- Two of these, one under and one over a battery pack, keep it from moving up and down in a sealed housing.
- Pack: 80 x 68 x 27 mm, 295 g. Its 68 mm edges are rounded by 11 mm, so the flat on top and bottom is 58 x 68 mm.
- Space from the housing's floor to the circuit board above: 31.5 mm, so 2.25 mm for each pad.
- Ribs already hold the pack sideways.
- The pack's height varies by a few tenths, and the board must not be bent.
- Board: 1.6 mm FR4, 92 mm wide, on four screws. They stand 84 mm apart in the direction of the pack's 68 mm edges.
- Knocks of about 10 g when the product is set down: 29 N.
- Dry, up to 45 °C outside. 60,000 a year.

A soft pad that takes up a few tenths without bending a circuit board is a job for foam. It is cut from self-adhesive sheet on a steel-rule die, and the adhesive keeps it in place while the pack and board go in.

The sheet is 3 mm thick. In a 2.25 mm space it is squeezed by a quarter, so the pack stays held if it comes out a few tenths low, and there is travel left if it comes out high.

The upper pad presses on the board all the time, so the foam must be soft: open-cell polyurethane that takes about 5 kPa at a quarter squeeze. That is 0.005 x 56 x 40 = 11 N. As a beam on an 84 mm span, with E = 20,000 MPa and I = 92 x 1.6³ / 12 = 31 mm⁴, the board bows by 11 x 84³ / (48 x 20,000 x 31) = 0.2 mm. That is 0.3% of the span, and 0.75% is the usual limit for boards with surface-mounted parts. Closed-cell rubber foam, at about 40 kPa, would press with 90 N and bow the board by 1.8 mm.

At 56 x 40 mm the pad stays on the pack's 58 mm flat, clear of the rounded edges where it would carry nothing. A 29 N knock then gives 29 / 2,240 = 0.013 MPa, which squeezes the lower pad well past a quarter for a moment; it springs back. The corners have a 4 mm radius, so they do not peel. Both places take the same piece.

The model, in FreeCAD:

```python
"""Foam pad."""

import FreeCAD as App
import Part
from FreeCAD import Vector

FOAM = (56, 40, 3)

foam = Part.makeBox(*FOAM, Vector(-FOAM[0] / 2, -FOAM[1] / 2, 0))
foam = foam.makeFillet(4, [e for e in foam.Edges if e.BoundBox.ZLength > FOAM[2] / 2])

result = foam
Part.show(result)
```
